Bullets sometimes ride round on a ledge inside our feeder bowl. A fixed piece on the wall should push them off.

Datum: the bowl's axis and the underside of its floor. The wall is 97 mm in radius inside and 100 mm outside at height 4, and opens upward by 1°. At your place the rim is about 47.5 mm high and slopes by 0.43 mm per millimetre sideways.

The ledge slopes from radius 85.6, height 29.5, up to the wall at height 39.5. It doesn't move; the bullets, 7.8 mm across, are carried along it. The drive slips at 0.6 N m, so a jammed bullet pushes with no more than 6.5 N at radius 93.

At height 23 the wall has a 3.3 mm hole, and the lining behind it takes a 2.9 mm screw, 13 mm long, from outside. One per machine, 100 a year.

With 6.5 N at most, one screw is enough if the piece also grips the wall. So it straddles the rim like a clip: a short leg inside does the sweeping, and a longer one outside reaches down to the screw at height 23.

The inner leg's foot follows the ledge's slope about 2 mm above it. A 7.8 mm bullet can't pass under that. The leg reaches in to radius 90, which blocks the ledge but stays off the bullets further in.

The slot for the wall opens by the same 1°, so the sides fit along their height. It ends at 51.5 mm. The piece is 16 mm wide, and the sloping rim rises by 3.4 mm to its high side, about 51 mm, so it still goes on fully.

The screw's head sits in a 6 mm counterbore at radius 105. A curved, tapering slot is simple in sintered PA12, and no tool has to be paid for.

CAD program (CadQuery, mm):

```python
"""Sweeper. Straddles the wall, and sweeps off what rides on the ramp's shoulder."""

import math
import cadquery as cq

CLEAR = {2: 2.4, 2.2: 2.6, 2.9: 3.3, 3: 3.4, 3.5: 4, 4: 4.5, 4.2: 4.7, 5: 5.5}
DRAFT = 1  # degrees, on moulded faces
LEAN = math.tan(math.radians(DRAFT))
BOWL_D = 200
BOWL_WALL = 3
BOWL_FLOOR = 4
WALL_SCREW_Z = 23
RAMP_TOP = 29.5
RAMP_SHOULDER = 10

WALL_IN, WALL_OUT = BOWL_D / 2 - BOWL_WALL, BOWL_D / 2


def flared(radius, z):
    """A point of the bowl's wall, which opens by the draft."""
    return radius + (z - BOWL_FLOOR) * LEAN, z


SWEEPER_SEAT = WALL_OUT + 5

foot = RAMP_TOP + RAMP_SHOULDER + 1
sweeper = (
    cq.Workplane("XZ")
    .polyline([
        (WALL_IN - 7, foot - 5),
        (WALL_IN - 1, foot),
        (WALL_IN + 1, foot),
        (WALL_IN + 1, 12),
        (WALL_OUT + 8, 12),
        (WALL_OUT + 11, 20),
        (WALL_OUT + 11, 49),
        (WALL_OUT + 4, 55),
        (WALL_IN - 7, 55),
    ])
    .close()
    .extrude(8, both=True)
    .faces(">X").edges("|Y").fillet(4)
    .faces("<X").edges(">Z").fillet(3)
)

wall = (
    cq.Workplane("XZ")
    .polyline([
        flared(WALL_IN - 0.3, 0),
        flared(WALL_OUT, 0),
        flared(WALL_OUT, 51.5),
        flared(WALL_IN - 0.3, 51.5),
    ])
    .close()
    .revolve(30, (0, 0, 0), (0, 1, 0))
    .rotate((0, 0, 0), (0, 0, 1), -15)
)
screw_seat = cq.Workplane("YZ", origin=(SWEEPER_SEAT, 0, WALL_SCREW_Z)).circle(6 / 2).extrude(8)
screw_hole = cq.Workplane("YZ", origin=(WALL_OUT - 1, 0, WALL_SCREW_Z)).circle(CLEAR[2.9] / 2).extrude(8)

result = sweeper.cut(wall).cut(screw_seat).cut(screw_hole)
```
